- Two of these hang under the front of a work platform and pin it to the top of its scissor stack.
- Datum: the pivot axis. The floor's underside is 85 mm above it. The deck's front plate stands 130 mm forward of it and ends 40 mm below it.
- A turned collar, 60 mm in diameter and 64 mm long, is welded through the part and holds the pivot pin.
- Worst load on one: about 8 kN downward, with the platform lowered, its extension out and the load to one side. Raised, the force can reverse.
- People push sideways on the rails with up to 400 N.
- Indoor use. 2,000 a year.

The force can act either way, so the lug should be welded to more than the floor. I let it fill the corner between the floor and the front plate, and weld it to both.

It is 25 mm S355 plate, cut to outline with a 60.3 mm hole for the collar. The front edge follows the front plate down to its lower edge, 40 mm below the axis. The rear edge slopes up to the floor 110 mm behind it, so the weld under the floor is 240 mm long.

Below the hole about 25 mm of plate remains. With 8 kN shared by the two sides of the hole, the stress is 8,000 / (2 x 25 x 25) = 6 MPa. Strength would allow thinner plate. The thickness gives the 64 mm collar a broad seat, which holds it square while it is welded and when the platform is pushed sideways.

The two lower corners behind the front plate are rounded.

The model, in OpenSCAD:

```openscad
// Deck lug.

$fn = 96;

FIT = 0.3;
PIVOT_X = -1180;
BOSS_D = 60;
LUG_T = 25;
DECK_L = 1310;
HEADROOM = 85;
APRON = 40;

eps = 0.1;

x = -DECK_L - PIVOT_X;

// Arc of radius r that rounds corner p between a and b, counterclockwise
function fillet(a, p, b, r, steps = 16) =
    let (
        a1 = atan2(p.y - a.y, p.x - a.x) - 90,
        a2 = atan2(b.y - p.y, b.x - p.x) - 90,
        mid = (a1 + a2) / 2,
        c = p - r / cos((a2 - a1) / 2) * [cos(mid), sin(mid)]
    )
    [for (i = [0 : steps])
        let (t = a1 + (a2 - a1) * i / steps)
        c + r * [cos(t), sin(t)]];

module profile() {
    apron = [x, -APRON];
    keel = [0, -56];
    heel = [55, -45];
    top = [110, HEADROOM];

    polygon(concat(
        [[x, HEADROOM], apron],
        fillet(apron, keel, heel, 40),
        fillet(keel, heel, top, 30),
        [top]
    ));
}

rotate([90, 0, 0])
    difference() {
        linear_extrude(LUG_T, center = true)
            profile();
        cylinder(d = BOSS_D + FIT, h = LUG_T + 2 * eps, center = true);
    }
```
